Turning a knob on top of the mower must raise and lower the cutting head. This part turns with the knob and reaches down to the head's steel finger.

Heights in mm from its foot, on its axis:

- Foot: a ring-shaped seat at 0, with a fixed spigot 31.4 in diameter and 11 high inside it.
- Finger: 1.5 thick, 10 wide, round tip, 24 from the axis, pressing down with up to 12.6 N. Each 36 degrees clockwise, seen from above, lifts it 5. Its tip goes from 7 to 47.
- Chassis lid: underside at 112, with a conical lead-in to 113.5, then a 20.8 bore to 116.5 for a 17 x 2 O-ring, then an 18.1 bearing to 120.
- Knob: sits from 130 to 139 on an 8 x 10 oblong with corners of 3 mm radius, and is held by a 3.5 mm screw.
- Free radius: 33 up to 96, then 21 up to the lid's underside. Above the lid, the console's floor has a 20 mm hole from 124.5 to 127.

Dry below the lid, wet above. 30,000 a year.

A steel finger slides on this part for years without grease, so it is acetal, injection moulded.

It is a hollow drum with a 3 mm wall, open below. Under the ramp the wall thickens upward, to 4.2 mm at most, so that the lower half of the mould can draw off. It turns on the spigot with 0.3 mm of play, and its top stays 0.3 mm under the lid. Round it runs a helical ramp, 3 mm thick and 30 mm in radius, with a pitch of 5 x 360 / 36 = 50 mm. The settings use 288 degrees; the ramp spans 324, so the finger never reaches an end.

The ramp climbs at about 18 degrees, so the finger can turn it back with up to 12.6 x 50 / 2π = 100 N mm. The knob's side has to hold that.

Above the drum, a 20.2 mm collar, 1.8 mm high, fills the lead-in's height and keeps the O-ring in the straight bore. Without it the ring would sink into the cone and lose its squeeze. The shaft is 17.6 mm there, which leaves the 2 mm ring a gap of 1.6 mm. The flatted stub is cored for the screw.

The model, in build123d:

```python
"""Height cam. Its foot is at z = 113; it is drawn at the middle setting, with the finger toward +y."""

import math
from build123d import *

WALL = 3.0
CORE_DRAFT = math.tan(math.radians(0.6))
SCREW = {2.9: (2.3, 3.3, 6.0), 3.5: (2.8, 3.9, 7.0), 4.2: (3.3, 4.6, 8.4)}
CUT = 40
CUT_HIGH = 60
SHEET = 1.5
KNOB_Z = (241, 258)
CAM_STEP = 36
CAM_Z, CAM_R, RAMP_R, CAM_SHAFT, FOLLOWER = (113, 224.7), 19, 30, 17.6, (24, 140, 5)  # follower: radius on the cam, tip height, tip radius
CAM_SEAT, CAM_LEAD_IN, CAM_BOSS_Z = (CAM_SHAFT + 3.2, 3), (20, 1.5, 0.5), CAM_Z[1] + 0.3  # the O-ring's seat in the lid: diameter, length; its lead-in (ISO 3601-2): angle, length, edge radius
CAM_COLLAR_R, CAM_COLLAR_Z = CAM_SEAT[0] / 2 - 0.3, CAM_BOSS_Z + CAM_LEAD_IN[1]  # the cam's collar keeps the O-ring above the lead-in
CAM_PITCH = 5 * 360 / CAM_STEP
CAM_TURN = (CUT_HIGH - CUT) * 360 / CAM_PITCH
RAMP_SPAN = CAM_TURN + 18
RAMP_Z = FOLLOWER[1] + FOLLOWER[2] - FOLLOWER[2] * math.hypot(1, CAM_PITCH / (2 * math.pi * (FOLLOWER[0] - SHEET / 2)))  # under the follower, at the middle setting
CAM_TOP, CAM_STUB = 252, (10, 8)  # the stub for the knob, a rounded oblong: its sizes along y and x


def oblong(u0, u1, v0, v1, radius):
    return [(u0, v0, radius), (u1, v0, radius), (u1, v1, radius), (u0, v1, radius)]


def moved_in(corners, inset):
    """The outline with its edges moved inward, by one amount or one for each edge."""
    count = len(corners)
    insets = inset if isinstance(inset, list) else [inset] * count
    points = [Vector(*c[:2]) for c in corners]
    ways = [(points[(k + 1) % count] - points[k]).normalized() for k in range(count)]
    out = []
    for k, corner in enumerate(corners):
        a, b, before, after = ways[k - 1], ways[k], insets[k - 1], insets[k]
        turn = a.cross(b).Z
        point = points[k] + (b * before - a * after) / turn
        radius = corner[2] if len(corner) > 2 else 0
        out.append((point.X, point.Y, radius and max(radius - math.copysign(1, turn) * (before + after) / 2, 0.5)))
    return out


def outline(corners, level=0, inset=0, plane=Plane.XY):
    """A closed wire of lines and corner arcs at a level above the plane."""
    corners = moved_in(corners, inset)
    points = [Vector(u, v, level) for u, v, _ in corners]
    stops = []
    for k, point in enumerate(points):
        a, b = (points[k - 1] - point).normalized(), (points[(k + 1) % len(points)] - point).normalized()
        half, radius = math.radians(a.get_angle(b)) / 2, corners[k][2]
        reach = radius / math.tan(half)
        stops.append((point + a * reach, point + (a + b).normalized() * (radius / math.sin(half) - radius), point + b * reach))
    edges = []
    for k, stop in enumerate(stops):
        if corners[k][2]:
            edges.append(Edge.make_three_point_arc(*map(plane.from_local_coords, stop)))
        edges.append(Edge.make_line(plane.from_local_coords(stop[2]), plane.from_local_coords(stops[(k + 1) % len(stops)][0])))
    return Wire(edges)


def stack(corners, levels, plane=Plane.XY):
    """A drafted body: one outline lofted through levels (w, inset), its straight walls kept as true planes."""
    loft = Solid.make_loft([outline(corners, w, inset, plane) for w, inset in levels], ruled=True)
    flat = [face for face in loft.faces() if face.geom_type == GeomType.BSPLINE and face.is_planar]
    return Solid(Shell([Face(face.outer_wire()) if face in flat else face for face in loft.faces()]))


def turned(profile, at=(0, 0, 0), way=(0, 0, 1)):
    """A body of revolution from points (radius, height), standing at a point."""
    return Solid.revolve(Face(Wire.make_polygon([(r, 0, h) for r, h in profile])), 360, Axis.Z).moved(Plane(at, z_dir=way).location)


def rod(diameter, start, end, at=(0, 0, 0), way=(0, 0, 1), taper=0.0):
    """A cylinder, or a cone whose radius changes by taper for each millimetre from start toward end."""
    return turned([(0, start), (diameter / 2, start), (diameter / 2 + taper * abs(end - start), end), (0, end)], at, way)


def pilot(size, at, depth, way=(0, 0, 1)):
    """The cored hole of a screw boss, with its lead-in."""
    r = SCREW[size][0] / 2
    return turned([(0, -0.5), (r + 0.4, -0.5), (r + 0.4, 0), (r, 0.6), (r - depth * CORE_DRAFT, depth), (0, depth)], at, way)


def helix(section):
    """A section (radius, height over the ramp's face) swept along the cam's ramp, which rises anticlockwise."""
    z = RAMP_Z - RAMP_SPAN * CAM_PITCH / 360
    path = Edge.make_helix(CAM_PITCH, RAMP_SPAN * CAM_PITCH / 180, FOLLOWER[0], (0, 0, z))
    return Solid.sweep(Face(Wire.make_polygon([(r, 0, z + h) for r, h in section])), Wire([path]), is_frenet=True).rotate(Axis.Z, 90 - RAMP_SPAN)


def cam_drum(inset=0):
    (z0, z1), shaft = CAM_Z, CAM_SHAFT / 2
    profile = [(CAM_R, z0), (CAM_R - 1.4, z1), (CAM_COLLAR_R + 0.05, z1), (CAM_COLLAR_R, CAM_COLLAR_Z), (shaft, CAM_COLLAR_Z), (shaft - 0.2, KNOB_Z[0])]
    return turned([(0, z0 - inset), *((r - inset, z - inset) for r, z in profile), (0, KNOB_Z[0] - inset)])


with BuildPart() as cam:
    add(cam_drum())
    add(helix([(CAM_R - 2, -48), (CAM_R + 0.1, -48), (CAM_R + 0.6, -WALL), (RAMP_R, -WALL), (RAMP_R, 0), (CAM_R - 2, 0)]) & rod(80, CAM_Z[0] + 0.5, CAM_Z[1]))
    add(cam_drum(WALL), mode=Mode.SUBTRACT)
    add(stack(oblong(-CAM_STUB[1] / 2, CAM_STUB[1] / 2, -CAM_STUB[0] / 2, CAM_STUB[0] / 2, 3), [(KNOB_Z[0] - 1, -0.03), (CAM_TOP, 0.12)]))
    add(pilot(3.5, (0, 0, CAM_TOP), 11.5, (0, 0, -1)), mode=Mode.SUBTRACT)

result = cam.part
```
